Wanted: the piece that turns a gripper's screw motion into the swing of two finger levers.

Datum: the screw's axis, with x toward the levers' pivots.
- Screw: steel, M6 × 1, up to 0.4 N m.
- Levers: two, 10 mm long, pivoted at x +17 and −17. Each ends in a 3 mm steel pin across the gripper. As the levers swing, the pins' distance from the axis changes between 7.0 and 8.3 mm.
- Each lever is a fork whose cheeks are 18 mm apart. These may be used to stop the piece from turning.
- Stroke along the screw: 9.9 mm. At its end toward the motor, the pins' centres are 7.4 mm from the motor's screw heads.
- Thrust: 600 N, shared by both pins, largest when the pins are 8.3 mm out.
- Runs on a little grease, thousands of strokes a day.
- 3,000 a year.

Steel slides here on a thread and on two pins, so the piece is a plain block of phosphor bronze, which runs well on both. It needs only milling, tapping and two saw cuts.

It measures 20 × 17.8 × 9 mm. The 17.8 mm width fits between the forks' cheeks with 0.1 mm each side, and that stops rotation without a separate guide. With half its height, 4.5 mm, below the pins, it stays 2.9 mm off the screw heads.

Nine turns of M6 thread have about 82 mm² of flank: 600 / 82 = 7.3 MPa.

The pins move sideways as well as along, so each gets a slot open to the end, 3.05 mm wide. Its floor is 5.3 mm from the axis, 0.2 mm clear of the pin at its innermost. The 10 mm half length still covers the pin at its outermost. There 300 N bends a lip 3 mm thick over 3 mm, about 34 MPa.

The model, in build123d:

```python
"""Spindle nut. Its two slots take the levers' pins"""

from build123d import *

SPINDLE = 6
NUT = (20, 17.8, 9)
OUTER_PIVOT = (17, 119)
LEVER, LEVER_PIN = 10, 3
PIN_PLAY = 0.05
NUT_SLOT = (OUTER_PIVOT[0] - LEVER - 1.7, LEVER_PIN + PIN_PLAY)  # floor from the axis, width

with BuildPart() as nut:
    Box(*NUT)
    Hole(SPINDLE / 2)
    with BuildSketch(Plane.XZ):
        with PolarLocations(NUT_SLOT[0], 2):
            Rectangle(NUT[0], NUT_SLOT[1], align=(Align.MIN, Align.CENTER))
    extrude(amount=NUT[1], both=True, mode=Mode.SUBTRACT)

result = nut.part
```
